When a servo motor's holding brake closes, its friction disc must stop the shaft, yet the disc has to float endways so that both faces grip evenly. This hub links the two. z = 0 is its front face.

- Shaft: 8 mm, with a 10.5 mm shoulder at z = 0 and a flat 3.5 mm from the axis, 4 long, centred at z = 3.
- Friction disc: phenolic, with an 11.15 mm square hole, corners R1.5. The web round the hole lies between z = 9.35 and 12.25.
- A fixed plate with a 15.6 mm bore passes over the hub at assembly and ends up between z = 7.25 and 9.05.
- The armature starts at z = 12.55 and must never be touched.
- Brake torque: up to 0.65 N·m, both ways.
- The disc is put on before the springs clamp it, and must find its own centre.
- Dry, warm, 3,000 a year.

A square drive lets the disc slide and still turns it both ways, so the hub is a round collar with a square behind it. It is C45, turned and reamed to 8 mm, then milled and blackened.

The collar is 15 mm across and 6 long. That passes the plate's bore with 0.3 all round, and the 4 mm from the shaft's flat to its outside give room for an M3 × 4 set screw, which ends flush. The flat takes the torque, so the hub does not rely on the screw's friction.

The square measures 11 mm with R1.5 corners. It has 0.15 of play in the disc and leaves 1.5 of wall over the bore. It ends at z = 11.8, 0.75 short of the armature, and so overlaps the disc's web by 2.45 mm, 1.95 of it at full size. A 0.5 chamfer at its end leads the disc on and centres it.

The model, in FreeCAD:

```python
"""Brake hub."""

import FreeCAD as App
import Part
from FreeCAD import Vector

BEARINGS = {"686": (6, 13, 5, 8.2), "6902": (15, 28, 7, 19.2), "698": (8, 19, 6, 11.5), "626": (6, 19, 6, 10.2)}
FRONT_BORE = BEARINGS["698"][0]
SET_SCREW_Z = 3
BRAKE_HUB_D = 15
BRAKE_COLLAR_L = 6
BRAKE_HUB_L = 11.8
SQUARE = 11
SQUARE_R = 1.5
SQUARE_LEAD = 0.5
EDGE_CHAMFER = 0.3

# Square drive with rounded corners and a lead-in at its end
square = Part.makeBox(SQUARE, SQUARE, BRAKE_HUB_L - BRAKE_COLLAR_L,
                      Vector(-SQUARE / 2, -SQUARE / 2, BRAKE_COLLAR_L))
upright = [e for e in square.Edges if e.BoundBox.ZLength > 1]
square = square.makeFillet(SQUARE_R, upright)
top = [e for e in square.Edges if e.CenterOfMass.z > BRAKE_HUB_L - 0.01]
square = square.makeChamfer(SQUARE_LEAD, top)

# Round collar, bored through together with the square
collar = Part.makeCylinder(BRAKE_HUB_D / 2, BRAKE_COLLAR_L)
hub = collar.fuse(square).removeSplitter()
hub = hub.cut(Part.makeCylinder(FRONT_BORE / 2, BRAKE_HUB_L + 2, Vector(0, 0, -1))).removeSplitter()

# Outer edge and bore edge of the front face
front = [e for e in hub.Edges if e.CenterOfMass.z < 0.01]
hub = hub.makeChamfer(EDGE_CHAMFER, front)

# Set screw hole, on the -x side only
hub = hub.cut(Part.makeCylinder(3 / 2, BRAKE_HUB_D, Vector(0, 0, SET_SCREW_Z), Vector(-1, 0, 0)))

result = hub
Part.show(result)
```
